The deck is the board a longboard rider stands on. Datum: its middle, level with the top face at the ends.

- Two trucks drop in from above. Each has a flange 55 mm wide lying flat from 404 to 500 mm out, and a body up to 29 mm wide, round at its outer end, passing through from 405 to 486 mm.
- Each takes four 4.83 mm screws, 41.3 mm across by 63.5 mm along, centred 443 mm out.
- Wheels, 70 x 51 mm, are centred 105.5 mm sideways, 433.6 mm out and 53.8 mm down. Each axle swings 28.5° both ways about a 45° line through its middle, rising toward the near end. Keep 5 mm clear.
- Load: 1,000 N in the middle; no break at 1,500 N. The ground is 88.8 mm down; keep 45 mm clear at 1,000 N.
- Feet stand 500 mm apart. Top at most 20 mm above datum; length at most 1,150 mm.
- Rain, -10 to 50 °C. 50,000 a year.

Sag sets the thickness. Nine 1.6 mm maple plies, the third and seventh across, make 14.4 mm. At the 213 mm waist the deck sags about 23 mm under 1,000 N, which leaves 57 mm to the ground. At 1,500 N the face plies see 51 MPa; hard maple breaks at about 109.

The plies are glued with waterproof epoxy over a form with about 6 mm of camber. The ends stay level from 394 mm outward, so the flanges lie flat. Routing then cuts the outline, and sealer and lacquer keep water out.

The necks are 97 mm wide to clear the swinging wheels and widen through 45 mm radii to 229 mm shoulders. Each slot is 30 x 113 mm with full round ends, since the 33.5 mm of wood on either side carries all the neck's bending. The inner 5.2 mm screw holes leave 28.3 mm of each strip. The outer edges are rounded to 3 mm for hands and shins.

The part in FreeCAD (millimetres):

```python
"""Deck."""

from math import radians, sin, tan
import FreeCAD as App
import Part
from FreeCAD import Vector

DECK_L, DECK_T, DECK_EDGE = 1016, 14.4, 3
NECK_W, NECK_Y, NECK_R = 97, 365, 45  # cut back to clear the wheels by 6 at full lean
SHOULDER_W, SHOULDER_Y, SHOULDER_R = 231, 307, 35
WAIST_W, WAIST_R = 200, 5000
CAMBER_Y, CAMBER_SLOPE, CAMBER_R = 315, 1.5, 6000
SLOT_W, SLOT_L, SLOT_Y = 30, 113, 431
TRUCK_Y = 443
HOLES_X, HOLES_Y, HOLE_D = 41.3, 63.5, 5.2  # old-school truck pattern
MOUNTS = (-TRUCK_Y, TRUCK_Y)
HOLES = [(x, y) for x in (-HOLES_X / 2, HOLES_X / 2) for y in (-HOLES_Y / 2, HOLES_Y / 2)]


def rounded(corners, radii):
    """The edges of an open line through the corners, with the inner ones rounded."""
    edges, start = [], corners[0]
    for before, corner, after, radius in zip(corners, corners[1:], corners[2:], radii):
        back = (before - corner).normalize()
        ahead = (after - corner).normalize()
        half_angle = back.getAngle(ahead) / 2
        inward = (back + ahead).normalize()
        arc_start = corner + back * (radius / tan(half_angle))
        arc_middle = corner + inward * (radius / sin(half_angle) - radius)
        arc_end = corner + ahead * (radius / tan(half_angle))
        edges.append(Part.LineSegment(start, arc_start).toShape())
        edges.append(Part.Arc(arc_start, arc_middle, arc_end).toShape())
        start = arc_end
    edges.append(Part.LineSegment(start, corners[-1]).toShape())
    return edges


def round_ended(half, radii=()):
    """A tall block with that right side, its mirror image on the left, and round ends."""
    z = -3 * DECK_T
    right = [Vector(x, y, z) for x, y in half]
    left = [Vector(-x, y, z) for x, y in reversed(half)]
    end_r = half[0][0]
    front = Part.Arc(right[-1], Vector(0, half[-1][1] + end_r, z), left[0]).toShape()
    rear = Part.Arc(left[-1], Vector(0, half[0][1] - end_r, z), right[0]).toShape()
    wire = Part.Wire(rounded(right, radii) + [front] + rounded(left, radii[::-1]) + [rear])
    return Part.Face(wire).extrude(Vector(0, 0, 6 * DECK_T))


def deck_outline():
    end_y = (DECK_L - NECK_W) / 2
    return round_ended(
        [(NECK_W / 2, -end_y), (NECK_W / 2, -NECK_Y), (SHOULDER_W / 2, -SHOULDER_Y), (WAIST_W / 2, 0),
         (SHOULDER_W / 2, SHOULDER_Y), (NECK_W / 2, NECK_Y), (NECK_W / 2, end_y)],
        (NECK_R, SHOULDER_R, WAIST_R, SHOULDER_R, NECK_R),
    )


def deck_slots():
    end_y = (SLOT_L - SLOT_W) / 2
    return [round_ended([(SLOT_W / 2, y - end_y), (SLOT_W / 2, y + end_y)]) for y in (-SLOT_Y, SLOT_Y)]


def camber_line(height=0):
    """The corners of the deck's side view, at that height over its top face."""
    return [(-DECK_L, height), (-CAMBER_Y, height), (0, height + CAMBER_Y * tan(radians(CAMBER_SLOPE))),
            (CAMBER_Y, height), (DECK_L, height)]


def cambered(bottom, top):
    """A wide layer that follows the camber."""
    lower = [Vector(-SHOULDER_W, y, z) for y, z in camber_line(bottom)]
    upper = [Vector(-SHOULDER_W, y, z) for y, z in reversed(camber_line(top))]
    radii = (CAMBER_R, CAMBER_R, CAMBER_R)
    front = Part.LineSegment(lower[-1], upper[0]).toShape()
    rear = Part.LineSegment(upper[-1], lower[0]).toShape()
    side = Part.Wire(rounded(lower, radii) + [front] + rounded(upper, radii) + [rear])
    return Part.Face(side).extrude(Vector(2 * SHOULDER_W, 0, 0))


layer, outline, slots = cambered(-DECK_T, 0), deck_outline(), deck_slots()
holes = [
    Part.makeCylinder(HOLE_D / 2, 4 * DECK_T, Vector(x, mount + y, -2 * DECK_T))
    for mount in MOUNTS for x, y in HOLES
]
deck = layer.common(outline)
# only the edges around the top and bottom faces run along the deck
rim = [edge for edge in deck.Edges if edge.BoundBox.YLength > 0.01]
deck = deck.makeFillet(DECK_EDGE, rim).cut(slots + holes).removeSplitter()

result = deck
Part.show(result)
```
